Two of a beginner's quadcopter's four rotors turn anticlockwise seen from above, and each needs a propeller that lifts 0.31 N at 5,700 rpm and about 0.43 N at 6,800 rpm on 5 mN m. It is driven by a spigot, the same on all four rotors, 3.7 mm across at its top and widening downward by 0.6° a side, with two flats 2.9 mm apart over its top 5 mm, bored for a 1.4 mm tapping screw; below the spigot's top, a cup of 6.1 mm bore round it has its rim at 10.1 mm and its floor at 13.8 mm. The next rotor's axis is 134 mm away with an equal disc, a guard rim passes 74 mm from the axis, and a motor cap 13.4 mm off the axis comes up to 10.7 mm below the spigot's top. Blades will strike grass, furniture and fingers, owners fit spares themselves, and 200,000 are needed a year.

Blades that hit things should bend and spring back, so this is a moulding in PP. A large disc saves power; 117 mm leaves 17 mm to the next disc and at least 15 mm to the guard.

Both blades twist from 25.5° at 15 mm radius to 18.5° near the tip, because the tip moves faster, and seen from above they narrow from 15.3 to 7.5 mm before the tip is rounded off. They are lightly cambered and, measured along the rotor's axis, 1.4 mm thick at 15 mm radius and 1.0 mm at the tip, with edges 0.7 mm thick rather than sharp. The lowest trailing corner passes about 3 mm above the motor cap.

A hollow stem reaches 13.2 mm down over the spigot with 0.15 mm of play, which steadies the propeller against tilting; its end stands in the cup with 0.3 mm of play and doesn't touch it. Flats in its bore take the torque, so the one screw through the top only holds it down, and an owner can change it.

The spigot doesn't tell this propeller from the clockwise one, which fits it just as well and would push down here, so that the craft flips at take-off. Each blade therefore has a raised A on top near its root, 3 mm high and 0.3 mm proud, measured along the rotor's axis. A B of the same size and in the same place is asked of the clockwise propeller's designer, and a leaflet, still to be made and packed with the craft and with the spares, must show which rotor takes which.

The part in build123d (millimetres):

```python
"""Propeller CCW. Z points up from the top of the hub, which lies 1.3 above the spigot's top."""

import math
from build123d import *

PIN_DRAFT = 0.6  # on bosses, ribs and bores
SMALL_CLEAR = 1.6
SPIGOT_D = 3.7
SPIGOT_FLATS = 2.9
FLATS_L = 5
HUB_D = 6.8
HUB_T = 1.3
STEM_D = 6
STEM_L = 14.5
BLADE_ROOT = ((0, 3.0, -3.0, 0, 1.9), (4, 3.9, -4.2, 14, 1.7), (9, 4.4, -7.1, 22, 1.5), (15, 4.5, -10.8, 24, 1.4))
BLADE_SPAN = (BLADE_ROOT[-1], (36, 3.9, -7.5, 20, 1.25), (57, 3.3, -4.2, 15, 1.1))
BLADE_TIP = (BLADE_SPAN[-1], (58, 2.9, -3.7, 15, 1.05), (58.5, 2.1, -2.9, 15, 1.0))
BLADE_DROP, BLADE_CAMBER, BLADE_LAND = 2.2, 0.05, 0.7
LETTER_AT, LETTER_PROUD = (11, -2.5), 0.3  # the foot of the A on each blade; the clockwise propeller is to have a B


def slope(degrees):
    return math.tan(math.radians(degrees))


def post(at, d, tip, root, draft=PIN_DRAFT):
    """A round boss or core pin along Z, d across at its tip and wider toward its root."""
    length = abs(root - tip)
    return Solid.make_cone(d / 2, d / 2 + length * slope(draft), length, Plane((*at, tip), z_dir=(0, 0, root - tip)))


def rib(at, length, width, tip, root, draft=PIN_DRAFT):
    """A rib or a rectangular core along Z, length (X) by width (Y) at its tip and larger toward its root."""
    grow = 2 * abs(root - tip) * slope(draft)
    return Solid.make_loft([Pos(*at, z) * Wire.make_rect(length + g, width + g) for z, g in ((tip, 0), (root, grow))], ruled=True)


def camber_line(row, sense):
    """Leading edge, middle and trailing edge of a blade section, across the blade and up from the top of the hub."""
    _, lead, trail, pitch, thickness = row
    chord = lead - trail
    low = -BLADE_DROP + 0.6 - chord * slope(pitch)
    high = -BLADE_DROP + 0.6 + (0.5 if pitch else 0)
    return (sense * lead, high), (sense * (lead + trail) / 2, (high + low) / 2 + BLADE_CAMBER * chord), (sense * trail, low)


def blade(sense):
    def section(row):
        line, halves = camber_line(row, sense), (BLADE_LAND / 2, row[4] / 2, BLADE_LAND / 2)
        top, under = ([Vector(row[0], y, z + side * h) for (y, z), h in zip(line, halves)] for side in (1, -1))
        return Wire([Edge.make_three_point_arc(*top), Edge.make_line(top[2], under[2]), Edge.make_three_point_arc(*under[::-1]), Edge.make_line(under[0], top[0])])

    root, *outer = (Solid.make_loft([section(row) for row in rows]) for rows in (BLADE_ROOT, BLADE_SPAN, BLADE_TIP))
    return root.fuse(*outer)


def spigot(gap, top):
    """The spigot that drives the propeller, with two flats at its top; with a gap, its seat in the propeller."""
    body = post((0, 0), SPIGOT_D + gap, top, top - STEM_L)
    return body.cut(*[rib((0, side * (SPIGOT_FLATS + gap + 2) / 2), 6, 2 - 2 * FLATS_L * slope(PIN_DRAFT), top - FLATS_L + 3 * gap, top + 1) for side in (-1, 1)])


sense = 1

one = blade(sense)
with BuildPart() as letter:  # an A, 3 high, cut from a blade that is lifted by what the letter stands proud
    add(Pos(0, 0, LETTER_PROUD) * one)
    with BuildSketch(Plane.XY.offset(-STEM_L)), Locations(LETTER_AT):
        Polygon((0, -1.5), (3, -0.3), (3, 0.3), (0, 1.5), (0, 0.9), (0.7, 0.62), (0.7, -0.62), (0, -0.9), align=None)
        Polygon((1.2, -0.42), (2.25, 0), (1.2, 0.42), align=None, mode=Mode.SUBTRACT)
    extrude(amount=STEM_L, mode=Mode.INTERSECT)
with BuildPart() as prop:
    with BuildSketch(Plane.XZ):
        Polygon((0, -STEM_L), (STEM_D / 2 - 0.1, -STEM_L), (STEM_D / 2 + 0.05, -4), (HUB_D / 2, -3), (HUB_D / 2, -0.7), (HUB_D / 2 - 0.5, -0.3), (2.1, -0.3), (1.9, 0), (0, 0), align=None)
    revolve(axis=Axis.Z)
    add([one, Rot(0, 0, 180) * one])
    add([letter.part, Rot(0, 0, 180) * letter.part])
    add(spigot(0.15, -HUB_T), mode=Mode.SUBTRACT)
    add(post((0, 0), SMALL_CLEAR, -1.6, 1), mode=Mode.SUBTRACT)

result = prop.part
```
